Cooks lift the lid of a hot waffle iron and twist the whole iron over with one grip, often without a glove. Design that grip.

Distances run forward from the end face of the lid's collar, on the turning axis.
- Collar 29 mm across. From it projects an aluminium tang, 16 mm wide, 7 mm thick and 17.5 mm long, with one flat on the axis. An M4 thread crosses it 9 mm out and is entered from the other flat.
- Up to 7 mm out, the grip's root lies in a U-shaped rest that is 30.4 mm wide at its narrowest.
- The post behind slopes forward as it goes down. It allows wide parts only from 11 mm out at 60 mm from the axis, and from 13 mm out at 90 mm.
- Stay within 90 mm of the axis, above the control panel, and end within 85 mm.
- Loads: 50 N down at the tip; 5 N·m of twist.
- The tang runs at about 130 °C.
- Steam, grease, wet cloths.
- One per machine, 8,000 a year.

The tang's 130 °C rules out common thermoplastics, and a metal grip would carry the heat to the hand. I mould the handle in mineral-filled phenolic, which stands 180 °C.

It is a closed loop, 119 mm wide and 55 mm deep, that can be lifted from the middle and twisted at the ends. At 59.5 mm from the axis, 5 N·m takes 84 N. The bar is 13.5 × 30 mm with rounded edges, and the opening is 92 mm wide and 28 mm deep at the middle for the fingers.

The root is a 29 mm round that continues the collar through the rest. The loop starts 12 mm out, clear of the post. The tang fills a socket 18 mm deep with 0.5 mm of play at the mouth and 0.2 mm at the tang's tip, so it takes the twist and the bending. With 50 N at the tip, the root sees about 50 × 58 / 1,500 = 1.9 MPa where the screw's counterbore weakens it most.

One screw draws the tang against the socket's wall. Its head sits in a 9.8 mm counterbore, and the thread stays in the metal. The screw runs nearly as hot as the tang, and its head lies only about 2 mm below the surface, where a bare finger could touch it through an open hole. So I close the counterbore with a silicone cap, 9.9 mm across, pressed in once the screw is tight. The cap gets hot too, but it gives its heat to a finger far more slowly than steel.

The part in FreeCAD (millimetres):

```python
"""Handle. The turning axis is y and forward is -y; the collar's end face lies at y = -147.5.
On the shut lid, before the iron is turned, -z is up."""

from math import atan2, degrees, radians, tan

import FreeCAD as App
import Part
from FreeCAD import Vector

COLLAR_R = 14.5
COLLAR_Y = -147.5
TANG, TANG_SCREW_Y, TANG_SEAT = (16, 17.5, 7), -156.5, -10
LOOP_W, LOOP_H, LOOP_R, LOOP_T, LOOP_DEPTH, LOOP_Y = 119, 55, 21.5, 13.5, 30, -159.5


def peg(d, z0, z1, draft, at=(0, 0)):
    """A round form, d across at z0, that narrows toward z1."""
    h = z1 - z0
    return Part.makeCone(d / 2, d / 2 - h * tan(radians(draft)), h, Vector(*at, z0))


def barrel(r, y0, y1):
    return Part.makeCylinder(r, y1 - y0, Vector(0, y0, 0), Vector(0, 1, 0))


def loop_section():
    """The loop's section at x = 0, widest at z = 0, with its outer side at y = 0."""
    h = LOOP_DEPTH / 2
    k = h * tan(radians(3))
    points = [
        Vector(0, 0, 0),
        Vector(0, -k, h),
        Vector(0, k - LOOP_T, h),
        Vector(0, -LOOP_T, 0),
        Vector(0, k - LOOP_T, -h),
        Vector(0, -k, -h),
    ]
    return Part.Face(Part.makePolygon(points + points[:1]))


def handle_loop():
    x, r = LOOP_W / 2 - LOOP_R, LOOP_R
    bow = r + (x**2 + (LOOP_H - 2 * r) ** 2) / (2 * (LOOP_H - 2 * r))  # touches both round ends
    dx, dy = x, LOOP_H - bow - r
    turn = 90 - degrees(atan2(dy, dx))
    clockwise = Vector(0, 0, -1)
    end_centre = Vector(x, -r, 0)
    bow_centre = Vector(0, bow - LOOP_H, 0)

    section = loop_section()
    bar = section.translated(Vector(-x, 0, 0)).extrude(Vector(2 * x, 0, 0))
    start = section.translated(Vector(x, 0, 0))
    right = start.revolve(end_centre, clockwise, turn)
    left = right.mirror(Vector(0, 0, 0), Vector(1, 0, 0))
    touch = start.rotated(end_centre, clockwise, turn)
    bottom = touch.revolve(bow_centre, clockwise, 360 - 2 * turn)

    loop = bar.multiFuse([right, bottom, left]).removeSplitter()
    rims = [
        e for e in loop.Edges
        if all(abs(abs(v.Z) - LOOP_DEPTH / 2) < 1e-4 for v in e.Vertexes)
    ]
    return loop.makeFillet(5.5, rims)


def handle_socket():
    w, length, t = TANG
    x, z, depth = (w + 0.5) / 2, (t + 0.5) / 2, length + 0.5
    mid = 0.15 - t / 2
    k = depth * tan(radians(0.5))
    return Part.makeWedge(
        k - x, COLLAR_Y - depth, mid - z + k, mid - z, -x,
        x - k, COLLAR_Y, mid + z - k, mid + z, x,
    )


handle = (
    handle_loop()
    .translated(Vector(0, LOOP_Y, 0))
    .fuse(barrel(COLLAR_R, LOOP_Y - 6, COLLAR_Y))
    .cut(handle_socket())
    .cut(peg(9.8, -15, TANG_SEAT, 2, (0, TANG_SCREW_Y)))  # a 9.9 mm silicone cap closes it over the hot screw
    .cut(peg(4.6, TANG_SEAT, 1 - TANG[2], 1, (0, TANG_SCREW_Y)))
    .removeSplitter()
)

result = handle
Part.show(result)
```
